- Links one leg of a loop-shaped carrying handle to its foot on the beam of a portable machine.
- Datum: the beam's flat side, at the bracket's mid-height.
- Handle leg: upright steel rod, 16 mm across, its axis 56.5 mm out from the beam. It ends 11 mm below the datum height.
- Foot: steel plate, 6 mm thick and 22 mm high, flat against the beam and centred on the datum height. Its square end faces the bracket along the beam.
- The machine weighs up to 25 kg and may hang from the loop in any attitude. The worst is nose down: 25 × 9.81 = 245 N along the beam, at the loop's top, 134.5 mm above the datum. Two brackets share it.
- Used outdoors on building sites.
- Two per machine, 6,000 a year.

A plain flat is enough to bridge the gap between foot and rod. It is 56.5 - 8 = 48.5 mm long, so it butts against the rod, and 22 mm high like the foot, so the weld runs over the foot's full height.

Hanging nose down is the hard case, since it twists the plate as well as bending it across its thin side. Each bracket takes 123 N:

- twist: 123 × 134.5 = 16.5 N·m, or 16,500 / (0.28 × 22 × 6²) = 74 N/mm² in shear;
- bending at the foot's outer face: 123 × 50.5 / (22 × 6² / 6) = 47 N/mm².

At 6 mm thick, both together stay well below the 355 N/mm² yield of S355, which also welds readily. The piece is laser-cut from plate, with no holes or bends. It is tumbled, then painted after welding.

The model, in OpenSCAD:

```openscad
// Handle bracket. Flat arm between a leg of the hoop and its foot.

$fn = 96;

BEAM_W = 44;
HOOP_D = 16;
HOOP_X = 78.5;
BRACKET_H = 22;
BRACKET_T = 6;
BRACKET_ARM = HOOP_X - HOOP_D / 2 - BEAM_W / 2;

module bracket() {
    translate([0, 0, -BRACKET_H / 2])
        cube([BRACKET_ARM, BRACKET_T, BRACKET_H]);
}

bracket();
```
